- Bearing for a light shaft that works a parcel latch on a drone.
- Sits in a reamed 10 mm hole in a 3 mm laminate plate.
- The shaft is anodised aluminium tube, 7.94 mm nominal and up to 8.02 mm.
- A 14 mm hub on the shaft runs 1.9 mm outside the plate's outer face. Another runs 1.5 mm inside its inner face. Both turn with the shaft, and neither may rub on the plate.
- Motion: 44 degrees to and fro, a few times a flight.
- Worst load: about 120 N across the shaft, when the servo stalls against a jammed latch.
- Dust and grass; nobody will oil it.
- 40 a year.

It must run dry in dust, so I turn it from acetal, which slides on anodised aluminium without oil.

The body is 10.09 mm for a 10 mm seat, and this 0.09 mm press holds it. Pressing closes the bore from 8.3 to about 8.2 mm, which still leaves 0.18 mm of play on the thickest shaft. Seat and bore are cut in one chucking, so they run true to each other.

A flange 14 mm across and 1.2 mm thick keeps the outer hub off the plate. The bush is 5 mm long overall and stands 0.8 mm out of the inner face, which does the same there. Each hub keeps 0.7 mm of play.

At 120 N the pressure is 120 / (8.2 x 4.2) = 3.5 MPa, low for acetal. Lead-ins of 0.4 mm help the shaft in.

The part in CadQuery (millimetres):

```python
"""Pivot bush."""

import cadquery as cq

LEAD_IN = 0.4  # chamfer at each end of the bore
BUSH_D = 10.09
BUSH_BORE = 8.3
BUSH_L = 5
BUSH_FLANGE_D = 14
BUSH_FLANGE = 1.2


def shaft_bore(d, length):
    """A bore on the z axis, with a lead-in at each end."""
    r = d / 2
    return (
        cq.Workplane("XZ")
        .polyline([(0, 0), (r + LEAD_IN, 0), (r, LEAD_IN), (r, length - LEAD_IN), (r + LEAD_IN, length), (0, length)])
        .close()
        .revolve(360, (0, 0, 0), (0, 1, 0))
    )


bush = (
    cq.Workplane("XY")
    .circle(BUSH_FLANGE_D / 2)
    .extrude(BUSH_FLANGE)
    .union(cq.Workplane("XY").circle(BUSH_D / 2).extrude(BUSH_L))
    .faces(">Z")
    .edges()
    .chamfer(0.3)
    .cut(shaft_bore(BUSH_BORE, BUSH_L))
)

result = bush
```
